A pickup arm has to balance sideways as well as lengthways. A small weight on each side of its round counterweight is screwed in or out by hand to trim this.

Measured outward from the counterweight's side face, along the hole's axis:

- M4 coarse hole, threaded to 13 mm deep, with a 6 mm counterbore at its mouth. The counterbore is 3.5 mm deep at its wall and ends in a 118° drill point, so the thread starts about 4.1 mm deep.
- A spring, 5.5 mm outside and 9.5 mm long when free, sits in the counterbore round the screw. At the middle setting it should be about 5 mm long, so that it takes up the thread's play.
- Travel from the middle setting: 1 mm in and 3 mm out, by finger.
- One weight should shift the balance by at least 10 g·mm over that travel.
- Room air, handled often.

800 a year.

Over 4 mm of travel, 10 g·mm needs at least 2.5 g in a piece small enough for fingertips. Stainless steel 303 is dense, doesn't rust from handling and turns well, so weight and screw are one turned piece, tumbled afterwards.

The head is 9 mm across and 6 mm long, with a 4 mm nub on its end. With the stud it weighs a little over 4 g, so 4 mm of travel shifts about 17 g·mm. Its underside is wide enough to seat the spring. A smooth head, once tumbled, would give fingertips little hold, so this one has a straight knurl all round, DIN 82 RAA, 0.5 mm pitch and 0.2 mm deep.

The M4 stud is 12 mm long. At the middle setting the head stands 1.6 mm off the counterweight, which holds the spring at about 5 mm. Screwed right in, the stud stops 1 mm short of the thread's end. Turned 3 mm out, about 2.9 mm of thread still holds, some four turns, which is enough against so light a spring. A 3.1 mm neck under the head gives the threading tool its run-out.

The part in FreeCAD (millimetres):

```python
"""Azimuth weight.

z = 0 is the head's underside and +z points outward. At the middle setting
the counterweight's side face is at z = -1.6.
"""

import FreeCAD as App
import Part
from FreeCAD import Vector

AZIMUTH_D = 9
AZIMUTH_L = 6
AZIMUTH_STUD = 12
AZIMUTH_RELIEF = 1.2
AZIMUTH_GROOVES = 56  # 0.5 mm pitch round the head
AZIMUTH_GROOVE_DEEP = 0.2

profile = Part.makePolygon([
    Vector(0, 0, -AZIMUTH_STUD),
    Vector(4 / 2 - 0.4, 0, -AZIMUTH_STUD),
    Vector(4 / 2, 0, -AZIMUTH_STUD + 0.4),
    Vector(4 / 2, 0, -AZIMUTH_RELIEF),
    Vector(3.1 / 2, 0, -AZIMUTH_RELIEF),
    Vector(3.1 / 2, 0, 0),
    Vector(AZIMUTH_D / 2, 0, 0),
    Vector(AZIMUTH_D / 2, 0, AZIMUTH_L - 0.4),
    Vector(AZIMUTH_D / 2 - 0.4, 0, AZIMUTH_L),
    Vector(4 / 2, 0, AZIMUTH_L),
    Vector(4 / 2, 0, AZIMUTH_L + 2),
    Vector(0, 0, AZIMUTH_L + 2),
    Vector(0, 0, -AZIMUTH_STUD),
])
weight = Part.Face(profile).revolve(Vector(0, 0, 0), Vector(0, 0, 1), 360)

# Straight knurl for the fingers, DIN 82 RAA: 90 degree grooves along the head
groove = Part.Face(Part.makePolygon([
    Vector(AZIMUTH_D / 2 - AZIMUTH_GROOVE_DEEP, 0, 0),
    Vector(AZIMUTH_D / 2, -AZIMUTH_GROOVE_DEEP, 0),
    Vector(AZIMUTH_D / 2 + AZIMUTH_GROOVE_DEEP, 0, 0),
    Vector(AZIMUTH_D / 2, AZIMUTH_GROOVE_DEEP, 0),
    Vector(AZIMUTH_D / 2 - AZIMUTH_GROOVE_DEEP, 0, 0),
])).extrude(Vector(0, 0, AZIMUTH_L))
knurl = [
    groove.rotated(Vector(0, 0, 0), Vector(0, 0, 1), (i + 0.5) * 360 / AZIMUTH_GROOVES)
    for i in range(AZIMUTH_GROOVES)
]

result = weight.cut(knurl).removeSplitter()
Part.show(result)
```
